- Fixed half of a drone arm's folding joint.
- Datum: centre of the split face; x outward along the arm, z parallel to the fold pin.
- Frame face at x -70: bore 33 mm; M6 threads on a 42 mm circle at 45 degrees; 3 mm dowel at z 28.
- Fold pin: 10 mm, at x -10, y 43. The arm's lug with its flanged bushes is 39 mm high and R10.
- Catch pin for the arm's hook: 7 mm journals, at x -17, y -34.6. The hook is 16 mm wide.
- Safety plunger: M6, at x -30, y -35, beside the hook.
- The arm's face, a ring from 25 to 34 mm radius, bears on the split face.
- Inside: two 6.5 mm leads and one of 4, and a rubber seal, 32 mm free diameter and 8 mm thick, at the frame end.
- Load: 430 N lift, 625 mm out. The z axis leans 20 degrees from upright.
- Rain. 1,200 a year.

Lift puts 269 N m on the split face and 299 N m on the frame face, while leads must pass through the middle. That calls for a stiff hollow barrel with pin and catch on opposite sides.

It is milled from 7075-T6, 64 mm across. A 53 mm bore leaves an 8 mm floor, and four M6 screws sit inside on that floor. Taking the rim as pivot, the most loaded screw carries about 3.1 kN, or 152 MPa. A 33 mm pilot centres the part and the dowel sets its angle.

The split face is the stop when the arm opens. Two lugs, 39.2 mm apart, hold the pin at both ends. Opposite, two cheeks with a 16.2 mm slot carry the catch pin on both sides of the hook, so it works in double shear. One cheek is tapped for the plunger.

The leads pass a 28 mm hole, and the bore's mouth is rounded by 1.5 mm where folding draws them over it. The seal is squeezed into a 30 mm seat. Two M4 openings near the floor are closed by screws.

The part in OpenSCAD (millimetres):

```openscad
// Hinge base.

$fn = 192;
eps = 0.01;

M6_CLEAR = 6.6;
ROOT_R = 330;
BASE_DOWEL = [3, 10];
DOWEL_SLIP = 0.03;
SPLIT_R = 400;
BASE_D = 64;
BASE_BORE = 53;
BASE_FLOOR = 8;
WAY_D = 28;
PILOT_D = 33;
FLANGE_PCD = 42;
SEAL_D = 30;
SEAL_L = 8;
BASE_L = SPLIT_R - ROOT_R;
BASE_CHEEKS = 54;
PILOT_L = 3;
BASE_DOWEL_R = 28;
BASE_LIP = 1.5;
PIN_AT = [-10, 43];
PIN_D = 10;
KNUCKLE_R = 10;
TONGUE_H = 36;
BUSH_FLANGE = [18, 1.5];
FORK_GAP = TONGUE_H + 2 * BUSH_FLANGE[1] + 0.2;
FORK_FLOOR = BASE_D / 2 + 0.4;
LATCH_Y = -35;
CATCH_X = -17;
SAFETY_X = -30;
LATCH_W = 16;
LATCH_FLOOR = -28.5;
CATCH_JOURNAL = 7;
CATCH_THROW = 0.4;
UP = [0, 0, 0];
DOWN = [180, 0, 0];
EAST = [0, 90, 0];
WEST = [0, -90, 0];

DOWEL_L = 30;
DOWEL_SEAT = 9.6;
CATCH_AT = [CATCH_X, LATCH_Y + CATCH_THROW];
SAFETY_AT = [SAFETY_X, LATCH_Y];
DRAIN_X = -59;
DRAIN_Z = BASE_D / 2 - 0.5;
DRAIN_SEAT = 8.4;

// A hole's mouth or a screw's seat; z points out of the work.
module at(point, out = UP) {
    translate(point) rotate(out) children();
}

module drill(d, depth) {
    translate([0, 0, -depth]) cylinder(d = d, h = depth + eps);
}

// A blind reamed hole; a dowel stops on the step that the reamer leaves.
module ream(d, depth) {
    drill(d, depth);
    drill(round((d - 0.3) * 10) / 10, depth + 0.6);
}

// A bore with a rounded edge at its mouth.
module round_mouth_bore(d, depth, r) {
    rotate_extrude()
        polygon(concat(
            [[0, eps], [0, -depth], [d / 2, -depth]],
            [for (a = [180:-5:90]) [d / 2 + r + r * cos(a), -r + r * sin(a)]],
            [[d / 2 + r, eps]]
        ));
}

module lead_in(d, size = 0.5) {
    translate([0, 0, -size - 0.1])
        cylinder(r1 = d / 2 - 0.1, r2 = d / 2 + size + eps, h = size + 0.1 + eps);
}

module block(x, y, z) {
    translate([x[0], y[0], z[0]])
        cube([x[1] - x[0], y[1] - y[0], z[1] - z[0]]);
}

// A hinge half's section, drawn out to the cheeks of the latch.
module teardrop(d) {
    hull() {
        circle(d = d);
        for (s = [1, -1])
            translate([LATCH_Y + 1, s * 11]) circle(7);
    }
}

// Extrudes a section in y and z back from the face x = 0.
module extrude_back(length) {
    translate([-length, 0, 0])
        rotate([90, 0, 90])
            linear_extrude(length) children();
}

module cheek_seat(centre, side = 1) {
    at([centre[0], centre[1], side * 40], side > 0 ? UP : DOWN)
        drill(DOWEL_SEAT, 40 - DOWEL_L / 2);
}

// The seat and hole of a pin, and the slot between its cheeks.
module latch_cheeks(centre, d) {
    cheek_seat(centre);
    at([centre[0], centre[1], 40]) drill(d, 80);
    block([-BASE_L - eps, eps], [-50, LATCH_FLOOR], [-LATCH_W / 2 - 0.1, LATCH_W / 2 + 0.1]);
}

module body() {
    extrude_back(BASE_L) circle(d = BASE_D);
    extrude_back(BASE_CHEEKS) teardrop(BASE_D);
    translate([0, 0, -BASE_D / 2])
        linear_extrude(BASE_D) {
            translate([2 * PIN_AT[0], 0]) square([-2 * PIN_AT[0], PIN_AT[1]]);
            translate(PIN_AT) circle(KNUCKLE_R);
        }
    at([-BASE_L, 0, 0], WEST)
        translate([0, 0, -1]) cylinder(r = PILOT_D / 2 - 0.03, h = PILOT_L + 1);
}

difference() {
    body();

    block([2 * PIN_AT[0] - eps, eps], [FORK_FLOOR, 60], [-FORK_GAP / 2, FORK_GAP / 2]);

    at([0, 0, 0], EAST) {
        round_mouth_bore(BASE_BORE, BASE_L - BASE_FLOOR, BASE_LIP);
        drill(WAY_D, BASE_L + PILOT_L + eps);
    }
    at([-BASE_L - PILOT_L, 0, 0], WEST) drill(SEAL_D, SEAL_L);

    for (k = [0:3])
        at([BASE_FLOOR - BASE_L,
            FLANGE_PCD / 2 * cos(45 + 90 * k),
            FLANGE_PCD / 2 * sin(45 + 90 * k)], EAST)
            drill(M6_CLEAR, BASE_FLOOR + eps);

    at([PIN_AT[0], PIN_AT[1], BASE_D / 2]) {
        drill(PIN_D, BASE_D + eps);
        lead_in(PIN_D);
    }

    at([-BASE_L, 0, BASE_DOWEL_R], WEST)
        ream(BASE_DOWEL[0] + DOWEL_SLIP, BASE_DOWEL[1] / 2 + 0.5);

    latch_cheeks(CATCH_AT, CATCH_JOURNAL);
    cheek_seat(CATCH_AT, -1);
    cheek_seat(SAFETY_AT);
    at([SAFETY_AT[0], SAFETY_AT[1], DOWEL_L / 2]) drill(6, DOWEL_L / 2);

    for (s = [1, -1])
        at([DRAIN_X, 0, s * DRAIN_Z], s > 0 ? UP : DOWN) {
            translate([0, 0, 2]) drill(DRAIN_SEAT, 2);
            drill(4, 7);
        }
}
```
